Leaves and sand collect in this inner filter basket of a pool robot. Get as near to 3 litres as the room allows; the load is 3 kg wet. Dirt must stay in when the pump stops, and the owner lifts the basket by hand.

Datum: x from the middle, y behind the front axle, heights from the outer basket's foot, in mm.
- Outer basket: 192 x 147 inside at its rim (y 16 to 163), height 122, sides leaning in 1.5°. You stand on ribs at 4.5. Its rim has notches 30.6 long and 3.3 deep at y 128, and windows 13 wide at x ±70, height 119, front and rear.
- Horns: two, at x ±77, y 46 to 56, up to 18 high, must find room under your floor.
- Water: rises through a duct 158 x 18 at y 32.5.
- Flap: rubber, 168 x 35, held by three 4 mm plugs in a 3 mm wall, at x 0 and ±70.
- Mesh: a 150 µm polypropylene sleeve.

10,000 a year.

The mesh is welded in, so the frame is moulded in the same plastic, PP. Walls of 2 mm and a 2° lean let it nest with 0.4 mm of play at the rim. Inside, it holds about 2.8 litres to the brim, a little short of 3; the outer basket's size keeps it under that.

Water enters through a low chimney, whose top lies 26 mm above the datum. The flap lies on its mouth of 158 x 24 mm, hinged at the front wall, so the flow opens it into the basket and it falls shut over the dirt. The chimney's hollow also receives the two horns. It costs only some 0.12 litres.

Windows 35 mm wide in two rows start above the chimney and leave about 365 cm² open, with the mesh inside them.

Two ears, 30 mm wide and 3 mm thick, reach over the outer rim as finger holds, but only for the empty basket. They stand out just 2.5 mm past the outer basket and lie 36 mm behind the middle of the load, so with 3 kg in it the basket would tip forward on them.

The full basket is lifted with both hands by two holds inside its side walls, 35 mm wide and 10 mm deep, and the owner's manual must say so. They lie within 3 mm of the middle of the load, so the basket hangs nearly level, and each carries about 15 N. Their tops are 10 mm below the rim, clear of the cover's lip and ribs. Moulded in one with the basket, they would lock it onto its core with 7 to 9 mm of undercut. So they are PP pieces of their own, alike on both sides, and are welded into the tops of the middle side windows. The program draws them welded in; the basket's own mould leaves them out. The pull presses them up against the rim, and the weld has only to keep them from tilting. The mesh goes in after them: its upper edge is notched 36 mm wide and 8 mm deep round each hold, and welded to the hold's back below, so no gap is left for dirt. Four small noses snap 0.7 mm into the outer basket's windows, so this basket stays in when the outer one is tipped out.

The part in CadQuery (millimetres):

```python
"""Coarse basket, which stands in the outer or fine one. x and y are the brief's; z counts from the floor under the robot, so it is the brief's height plus 92."""

import math
import cadquery as cq

HULL = 3
THROAT, THROAT_TOP = (-80, 80, 22.6, 42.4), 96.5
FLAP_STRIP = 3.5
PLUG_X = (-70, 0, 70)
PLUG_D = 4
BASKET = (-98, 98, 14, 165)
BASKET_TOP = 214
BASKET_WALL = 2
COARSE = (2.4, THROAT_TOP, 2)  # set in by, floor, draft
CHIMNEY_TOP, CHIMNEY_BACK, INLET_PLUG_Y, LATCH_Y = 118, 57.5, 27, 89.5
EAR_Y, BASKET_EAR, DETENT_X, DETENT_W, DETENT_Z = 128, (30, 3), 70, 12, 211
BASKET_HOLD = (35, 83, 194, 201, 204.2)  # width, x of the inner edge, foot of the back, underside and top; the cover's ribs reach down to 205


def tan(degrees):
    return math.tan(math.radians(degrees))


def outline(wide, deep, radius=0):
    """A rectangle, with round corners if it has a radius."""
    sketch = cq.Sketch().rect(wide, deep)
    return sketch.vertices().fillet(radius) if radius else sketch


def block(x0, x1, y0, y1, z0, z1, r=0, draft=1):
    """A box with round corners that has these sizes at z0 and narrows by its draft toward z1."""
    wide, deep, lean = x1 - x0, y1 - y0, abs(z1 - z0) * tan(draft)
    start = outline(wide, deep, r)
    end = outline(wide - 2 * lean, deep - 2 * lean, r and max(r - lean, 0.3))
    return (
        cq.Workplane("XY", origin=((x0 + x1) / 2, (y0 + y1) / 2, z0))
        .placeSketch(start, end.moved(cq.Location(cq.Vector(0, 0, z1 - z0))))
        .loft(ruled=True)
    )


def basket_body(depth=0.0):
    """The basket's outside, or a surface so deep inside it."""
    inset, floor, draft = COARSE
    x0, x1, y0, y1 = BASKET
    by = inset + depth
    return block(x0 + by, x1 - by, y0 + by, y1 - by, BASKET_TOP, floor + depth, 16 - by, draft)


def basket_frame():
    low, high = CHIMNEY_TOP + 6, BASKET_TOP - 9
    middle, tall = (low + high) / 2, (high - low) / 2 - 2.5
    front_windows = (
        cq.Workplane("XZ", origin=(0, LATCH_Y, middle))
        .rarray(40, tall + 5, 4, 2)
        .rect(35, tall)
        .extrude(100, both=True)
    )
    side_windows = (
        cq.Workplane("YZ", origin=(0, LATCH_Y, middle))
        .rarray(40, tall + 5, 3, 2)
        .rect(35, tall)
        .extrude(100, both=True)
    )
    return basket_body().cut(basket_body(BASKET_WALL)).cut(front_windows).cut(side_windows)


def chimney_room():
    return block(THROAT[0] - 1, THROAT[1] + 1, THROAT[2] + 0.6, CHIMNEY_BACK, THROAT_TOP, CHIMNEY_TOP - HULL, 3)


def basket_ear():
    """A finger hold that reaches from the coarse basket over the fine one."""
    (wide, thick), edge = BASKET_EAR, BASKET[1]
    return block(edge - 3.4, edge + 2.5, EAR_Y - wide / 2, EAR_Y + wide / 2, BASKET_TOP, BASKET_TOP - thick)


def basket_hold():
    """A finger hold inside the rim, whose back fills the top of a side window; the mesh is welded to the back's foot."""
    (wide, x, foot, low, high), top = BASKET_HOLD, BASKET_TOP - 9
    line = [(x, low + 0.2), (x, high - 0.2), (93.1, high), (93.1, top), (98, top), (98, foot), (92.8, foot), (93, low)]
    return (
        cq.Workplane("XZ", origin=(0, LATCH_Y, 0))
        .polyline(line)
        .close()
        .extrude(wide / 2, both=True)
        .intersect(basket_body(0.5))
    )


x0, x1, y0, y1 = THROAT
inset, mouth = COARSE[0], (INLET_PLUG_Y + FLAP_STRIP + 1, CHIMNEY_BACK - 2)
basket = basket_frame()

# A chimney over the inlet keeps the debris in; the flap lies on its mouth, hinged at the wall, and opens into the basket
chimney = block(x0 - 3, x1 + 3, y0 - 6, CHIMNEY_BACK + 2, THROAT_TOP + 1, CHIMNEY_TOP, 3).intersect(basket_body(0.5))
opening = (
    cq.Workplane("XY", origin=(0, sum(mouth) / 2, CHIMNEY_TOP - HULL))
    .rect(x1 - x0 - 2, mouth[1] - mouth[0])
    .extrude(HULL)
    .edges("|Z")
    .fillet(3)
)
plug_holes = (
    cq.Workplane("XY", origin=(0, INLET_PLUG_Y, CHIMNEY_TOP - HULL))
    .pushPoints([(x, 0) for x in PLUG_X])
    .circle(PLUG_D / 2)
    .extrude(HULL)
)
basket = basket.union(chimney).cut(chimney_room()).cut(opening).cut(plug_holes)

# Ears to lift it by when it is empty, and detents that keep it in the fine basket when that is tipped out
ear = basket_ear()
basket = basket.union(ear).union(ear.mirror("YZ"))
detent = (
    cq.Workplane("YZ")
    .polyline([(-inset - 0.5, -2.6), (1.1 - inset, -0.4), (1.1 - inset, 0), (-inset - 0.5, 1.6)])
    .close()
    .extrude(DETENT_W / 2, both=True)
)
for x in (-DETENT_X, DETENT_X):
    # In the front and the rear rim, with y pointing outward
    for y, turn in ((BASKET[2], 180), (BASKET[3], 0)):
        basket = basket.union(detent.rotate((0, 0, 0), (0, 0, 1), turn).translate((x, y, DETENT_Z)))

# Holds to lift it by when it is full, drawn as welded in; they are moulded on their own, so that the basket's core can draw
hold = basket_hold()
basket = basket.union(hold).union(hold.mirror("YZ"))

result = basket
```
